Middle layer of a folding toy drone's body. Datum: x right, y nose, z up from the floor, mm.

- Top shell: seam z 41.5 from y 1.5 to 48.4, falling to 27.3 at y -21; shoulders 56 wide.
- Belly: seam z 13.4.
- Front arms: hinges (±22, 22); eye sweeping 13.7, bore 5.1, underside z 33.75; beam 9.5 wide, centred 2.3 ahead; open 25.5° ahead of crosswise, folding 111° rearward; stops at both ends; 1.7 screw from below.
- Two 0.8 leads per arm, held at (±17.8, 33, 42.6) and (±11, 33, 37.6).
- Battery: 25.2 wide, slides on z 14.4 from the tail; its latch below stops at z 12.2, y -35.
- Deck: 1.5 pins (12.9, 21), (-15.3, -25); 1.7 screws (±11.9, 25.6), (±15.3, -29).
- Camera: 3 mm pins on axis y 42, z 18.5, in cheeks at x ±9.9; 11 high, stopped when level; ribbon 9.5 wide rises near y 23.
- Grille tongue: 7 x 1.1, front y 57.3, tip z 37.4.
- Lift 0.42 N per arm; crashes. 200,000 yearly.

Everything here faces up or down, so the frame is one ABS moulding drawn vertically. It is a tub with 1 mm walls that widens upward into two shoulders with 1.1 mm walls.

Each shoulder holds a pocket as wide as the arm's sweep, and the pocket's edges are the hard stops. A 5 mm post stands in it, bored for the screw, whose head sinks into the post's foot. The shoulder's floor stays thick only from y 13 to 31, round the hinge.

The battery floor is 1 mm thick, with a ramp at the tail to lead the battery in. Three windows take weight out of it, and the foremost, which narrows toward the nose, passes the ribbon. A rib beneath stops the latch.

The camera has to drop in with its pins on, so the frame carries only the upper halves of the cheeks, split at the pin axis. The half bores are 3.16 across, and a bar ahead of the axis stops the camera when level. Slotted ribs grip the leads.

The model, in CadQuery:

```python
"""Frame."""

import math
import cadquery as cq

WALL = 1.1
THIN_WALL = 1
DRAFT = 1
SHUT_DRAFT = 3
BIG_CLEAR = 1.9
BIG_BOSS = 3.8
FRONT_HINGE, FRONT_LEVEL, FRONT_HEADING, FRONT_FOLD = (22, 22), 42.9, 25.5, -111
REAR_LEVEL = 17.5
POST_D = 5
EYE_PLAY = 0.05
POCKET_FLOOR, POCKET_ROOF, POST_TOP = -9.2, -1.4, -0.6  # from the top of the arm
HINGE_SEAT, HINGE_RECESS = POCKET_FLOOR + 0.5, 3.5  # the screw's head lies sunk in the post's foot
CAM_D = 13.7
LEAD_D, FORK_SIZE, FORK_DEPTH = 0.8, (3.8, 1.1), 3
FRONT_FORKS = ((17.8, 33, 42.6), (11, 33, 37.6))
ARM_OFFSET = 2.3
ARM_HALF = 4.8
ARM_RIM = -11.3
ROOT_BOTTOM = POCKET_FLOOR + EYE_PLAY
HEAD_PLAN = ((14, -2.8), (28, 10.4), (27.2, 32), (25.5, 47.6), (16.2, 60), (11, 61.6), (4, 62.3))
FRONT_SEAM, REAR_SEAM = FRONT_LEVEL + POCKET_ROOF, REAR_LEVEL + POCKET_ROOF
SKIRT_Y = -22
TOP_SEAM = ((-70, REAR_SEAM), (SKIRT_Y, REAR_SEAM), (-21, 27.3), (1.5, FRONT_SEAM), (48.4, FRONT_SEAM), (49.4, 44.4), (70, 49.6))
BELLY_SEAM, FLOOR_TOP, FLOOR_END, FLOOR_HALF = 13.4, 14.4, -53.8, 14
TUB = ((BELLY_SEAM, ((18.6, -26), (18.6, SKIRT_Y), (16.3, -16.5), (16.3, 28.5), (14, 30.5))),
       (27, ((18.8, -26), (18.8, SKIRT_Y), (18.6, -16.5), (18.6, 30.5), (16.3, 32.5))),
       (FRONT_SEAM, ((19.1, -26), (19.1, SKIRT_Y), (18.9, -16.5), (18.9, 30.8), (16.6, 32.8))))
CHIN_Z, CHIN_FROM, CHIN_SLOPE = 31.8, 34, 0.24
HINGE_PAD = (13, 31)  # the shoulder's floor is thick only between these y
FLOOR_WINDOWS = ((11, -50.5, -36.5), (11, -32, -11), (11, -8, 21), (8.5, 15, 28))
CHIN_WINDOW = (8, 34, 46)  # above the camera, where it lets air in
BODY_SCREWS = ((11.9, 25.6), (15.3, -29))
DECK_PINS, DECK_PIN_D = ((12.9, 21), (-15.3, -25)), 1.5  # they place the deck on the floor before its screws go in
GRILLE_LEAN = 20
GRILLE_INSET = 0.3
GRILLE_END = 47.1
TONGUE_HALF = 3.5
TONGUE_THICK = 1.1
FOOT_TONGUE = (57.3, 38.6, 37.4)
CAMERA_AT = (0, 42, 18.5)
CAMERA_SIZE = (17, 11)
CAMERA_PIN_D = 3
CHEEK_X = 9.9
CHEEK_THICK = 1.5
CHEEK_DRAFT = 0.55
CHEEK_TOP = CHIN_Z + (CAMERA_AT[1] + 7 - CHIN_FROM) * CHIN_SLOPE + 0.4
MOUTH_RAMP = (2, 0.5)
LATCH_TIP = -34
LATCH_STOP = 12.2


def tan(angle):
    return math.tan(math.radians(angle))


def polar(radius, angle, about):
    return about[0] + radius * math.cos(math.radians(angle)), about[1] + radius * math.sin(math.radians(angle))


def paired(half):
    """A whole outline from its right half."""
    return [*half, *((-x, y) for x, y in reversed(half))]


def oblong(x0, x1, y0, y1):
    return [(x0, y0), (x1, y0), (x1, y1), (x0, y1)]


def inset(outline, by):
    """The outline with every side moved inward."""
    corners = [complex(*p) for p in outline]
    turn = math.copysign(1, sum((a.conjugate() * b).imag for a, b in zip(corners, corners[1:] + corners[:1])))
    moved = []
    for a, b, c in zip(corners[-1:] + corners, corners, corners[1:] + corners[:1]):
        u, v = (b - a) / abs(b - a), (c - b) / abs(c - b)
        p = b + turn * 1j * by * (u + v) / (1 + (u.conjugate() * v).real)
        moved.append((p.real, p.imag))
    return moved


def faceted(*levels):
    """A solid with flat facets through (height, outline) levels."""
    rings = [[cq.Vector(x, y, z) for x, y in outline] for z, outline in levels]
    facets = [rings[0], rings[-1]]
    for low, high in zip(rings, rings[1:]):
        for a, b, c, d in zip(low, low[1:] + low[:1], high[1:] + high[:1], high):
            if abs((b - a).cross(d - a).normalized().dot(c - a)) < 1e-7:
                facets.append([a, b, c, d])
            else:
                facets += [[a, b, c], [a, c, d]] if a.x + b.x > 0 else [[a, b, d], [b, c, d]]
    faces = [cq.Face.makeFromWires(cq.Wire.makePolygon(f, close=True)) for f in facets]
    return cq.Workplane(obj=cq.Solid.makeSolid(cq.Shell.makeShell(faces)).fix())


def prism(outline, z0, z1, draft=DRAFT):
    """The outline at z0, narrowing by its draft toward z1."""
    return faceted((z0, outline), (z1, inset(outline, abs(z1 - z0) * tan(draft))))


def post(at, z0, z1, d, draft=DRAFT / 2):
    """A round boss or hole, d across at z0 and narrowing toward z1."""
    height = abs(z1 - z0)
    cone = cq.Solid.makeCone(d / 2, d / 2 - height * tan(draft), height, cq.Vector(*at, z0), cq.Vector(0, 0, z1 - z0))
    return cq.Workplane(obj=cone)


def across(profile, half=60):
    """A side profile drawn out to both sides."""
    return cq.Workplane("YZ", origin=(-half, 0, 0)).polyline(profile).close().extrude(2 * half)


def both(*shapes):
    """Right-hand features and their mirror images."""
    pairs = cq.Workplane()
    for shape in shapes:
        pairs = pairs.add(shape).add(shape.mirror("YZ"))
    return pairs


def below_seam():
    return across([(-70, -30), *TOP_SEAM, (70, -30)])


def lead_fork(place, foot):
    """A slotted rib, across x, that two leads are pushed into side by side."""
    (x, y, z), (width, thick) = place, FORK_SIZE
    rib = prism(oblong(x - width / 2, x + width / 2, y - thick / 2, y + thick / 2), z + FORK_DEPTH - 0.6, foot, -DRAFT / 2)
    return rib.cut(prism(oblong(x - LEAD_D, x + LEAD_D, y - 1, y + 1), z - 0.6, z + FORK_DEPTH, -DRAFT / 2))


def pocket(at, level, heading, fold):
    """The room that an arm sweeps; its edges are the hard stops."""
    way, half = math.copysign(90, fold), ARM_HALF - (ROOT_BOTTOM - ARM_RIM) * tan(DRAFT)
    opened, folded = polar(half + ARM_OFFSET, heading - way, at), polar(half - ARM_OFFSET, heading + fold + way, at)
    outline = [opened, polar(25, heading, opened), polar(40, heading + fold / 2, at), polar(25, heading + fold, folded), folded]
    return [prism(outline, level + POCKET_FLOOR, level + 1, -2.2 * DRAFT), post(at, level + POCKET_FLOOR, level + 1, CAM_D + 0.6, -SHUT_DRAFT)]


def hinge_post(at, level):
    return post(at, level + POCKET_FLOOR - 0.5, level + POST_TOP, POST_D + 0.1).edges(">Z").chamfer(0.3)


def chin(lift=0.0):
    """All under the sloping underside of the nose."""
    slope = [(y, CHIN_Z + lift + (y - CHIN_FROM) * CHIN_SLOPE) for y in (-100, 100)]
    return across([*slope, (100, -70), (-100, -70)])


def nose_outline(z0, z1):
    """The nose under the top shell's lip: its corners stand behind the frame's walls, and its front leans back toward the chin."""
    (x0, y0), (x1, y1) = HEAD_PLAN[3:5]
    wedge = paired((HEAD_PLAN[2], (x0, y0), (2 * x1 - x0, 2 * y1 - y0)))
    corners = faceted(*((z, inset(wedge, WALL + 0.35 + (FRONT_SEAM - z) * tan(2 * DRAFT))) for z in (z0, z1)))
    front = faceted(*((z, inset(paired(((45, 20), (45, 51.1), *HEAD_PLAN[5:])), GRILLE_INSET + (47 - z) * tan(GRILLE_LEAN))) for z in (z0, z1)))
    return corners.intersect(front)


def tub(depth=0.0):
    levels = [(z, inset(paired(half), depth)) for z, half in TUB]
    if depth:
        levels = [(BELLY_SEAM + depth, levels[0][1]), levels[1], (FRONT_SEAM + 1, levels[2][1])]
    return faceted(*levels)


def head(depth=0.0):
    """The frame's front shoulders and chin, or the room inside them."""
    floor = CHIN_Z + depth / WALL * (FRONT_LEVEL + POCKET_FLOOR - CHIN_Z)
    return prism(inset(paired(HEAD_PLAN), depth), FRONT_SEAM + depth / 10, floor, 2 * DRAFT).cut(chin(depth))


def grille_opening():
    return across([(TOP_SEAM[4][0] - 0.1, FRONT_SEAM + 1), (TOP_SEAM[5][0], 30), (90, 30), (90, FRONT_SEAM + 1)]).cut(chin(WALL))


def hinge_holes(at, level):
    seat = level + HINGE_SEAT
    return both(post(at, seat, level + POST_TOP, BIG_CLEAR + 0.2), post(at, seat, seat - 3, HINGE_RECESS, -DRAFT / 2))


def camera_cheek(profile, z0, z1):
    """A plate beside the camera, thinning from z0 to z1."""
    plate = prism(oblong(CHEEK_X - CHEEK_THICK / 2, CHEEK_X + CHEEK_THICK / 2, 20, 60), z0, z1, CHEEK_DRAFT)
    return across(profile).intersect(plate)


def camera_bearing():
    x, y, z = CAMERA_AT
    return cq.Workplane("YZ", origin=(x - 15, y, z)).circle(CAMERA_PIN_D / 2 + 0.08).extrude(30)


def tongue_slot():
    y, root, tip = FOOT_TONGUE
    return prism(oblong(-TONGUE_HALF - 0.1, TONGUE_HALF + 0.1, y - TONGUE_THICK - 0.08, y + 0.08), tip - 0.6, root + 0.5, -SHUT_DRAFT)


_, pivot_y, pivot_z = CAMERA_AT
frame = tub().union(head()).cut(tub(THIN_WALL)).cut(head(WALL))
relief = prism(inset(paired(HEAD_PLAN), WALL + 0.4), FRONT_LEVEL + POCKET_FLOOR + 0.1, CHIN_Z + WALL, 2 * DRAFT)
frame = frame.cut(relief.cut(chin(WALL)).cut(across(oblong(*HINGE_PAD, 20, 50))))
frame = frame.intersect(below_seam())
frame = frame.cut(across(oblong(-30, SKIRT_Y, 0, 20)))
frame = frame.cut(grille_opening()).cut(across(oblong(TOP_SEAM[5][0], 70, 20, 50)).cut(nose_outline(30, 45)))

# Battery floor out to the tail
floor_thick = FLOOR_TOP - BELLY_SEAM
x, y = BODY_SCREWS[1]
battery_floor = (
    cq.Workplane("XY", origin=(0, 0, BELLY_SEAM))
    .polyline(oblong(-FLOOR_HALF, FLOOR_HALF, FLOOR_END, SKIRT_Y + 1)).close().extrude(floor_thick)
    .pushPoints(paired(BODY_SCREWS[1:])).circle(BIG_BOSS / 2 + 0.1).extrude(floor_thick)
    .polyline(paired([(x + BIG_BOSS / 2, y), (x + BIG_BOSS / 2 + 0.3, SKIRT_Y + 1)])).close().extrude(floor_thick)
)
frame = frame.union(battery_floor)
run, rise = MOUTH_RAMP
frame = frame.cut(across([(FLOOR_END, FLOOR_TOP - rise), (FLOOR_END + run, FLOOR_TOP), (FLOOR_END, FLOOR_TOP)]))

# Front hinges
frame = frame.cut(both(*pocket(FRONT_HINGE, FRONT_LEVEL, FRONT_HEADING, FRONT_FOLD)))
frame = frame.union(both(hinge_post(FRONT_HINGE, FRONT_LEVEL), *(lead_fork(place, CHIN_Z + 0.5) for place in FRONT_FORKS)))
frame = frame.cut(hinge_holes(FRONT_HINGE, FRONT_LEVEL))

# Upper halves of the camera's cheeks
profile = [(30.7, pivot_z + 0.05), (pivot_y + 4, pivot_z + 0.05), (pivot_y + 7, pivot_z + 5.5), (pivot_y + 7.3, CHEEK_TOP), (CHIN_FROM, CHIN_Z + 0.5), (32.1, CHIN_Z + 0.5)]
frame = frame.union(both(camera_cheek(profile, CHEEK_TOP, pivot_z)))
frame = frame.union(prism(oblong(-CHEEK_X, CHEEK_X, pivot_y + 5.7, pivot_y + 6.85), CHEEK_TOP - 0.1, pivot_z + CAMERA_SIZE[1] / 2 - 0.05, DRAFT / 2))  # stops the camera when level
frame = frame.cut(camera_bearing())

# Tabs that back the grille and line up the top shell, and lips that enter the belly
tab = prism(oblong(21.8, 25, GRILLE_END - 1.6, GRILLE_END - 0.05), 33, FRONT_SEAM + 1.1, DRAFT / 2).cut(chin(0.5))
frame = frame.union(both(tab.cut(prism(oblong(24.3, 26, 40, 50), FRONT_SEAM - 0.1, FRONT_SEAM + 2, -2 * DRAFT))))
frame = frame.union(both(*(prism(oblong(14, 15, y, y + 6), BELLY_SEAM + 0.5, BELLY_SEAM - 1.2) for y in (-12, 12))))
floor_holes = (
    cq.Workplane("XY", origin=(0, 0, BELLY_SEAM))
    .pushPoints(paired(BODY_SCREWS)).circle(BIG_CLEAR / 2).extrude(floor_thick)
    .pushPoints(DECK_PINS).circle(DECK_PIN_D / 2 + 0.06).extrude(floor_thick)
)
frame = frame.cut(floor_holes)
for half, y0, y1 in FLOOR_WINDOWS:
    window = (
        cq.Workplane("XY", origin=(0, (y0 + y1) / 2, BELLY_SEAM))
        .rect(2 * half, y1 - y0).extrude(floor_thick)
        .edges("|Z").fillet(3)
    )
    frame = frame.cut(window)
half, *span = CHIN_WINDOW
frame = frame.cut(tongue_slot()).cut(prism(oblong(-half, half, *span), CHIN_Z - 0.5, FRONT_SEAM, -SHUT_DRAFT))

# Rib that keeps the battery's latch from being bent too far
frame = frame.union(prism(oblong(-FLOOR_HALF + 3, FLOOR_HALF - 3, LATCH_TIP - 1.5, LATCH_TIP - 0.5), BELLY_SEAM, LATCH_STOP))

result = frame
```
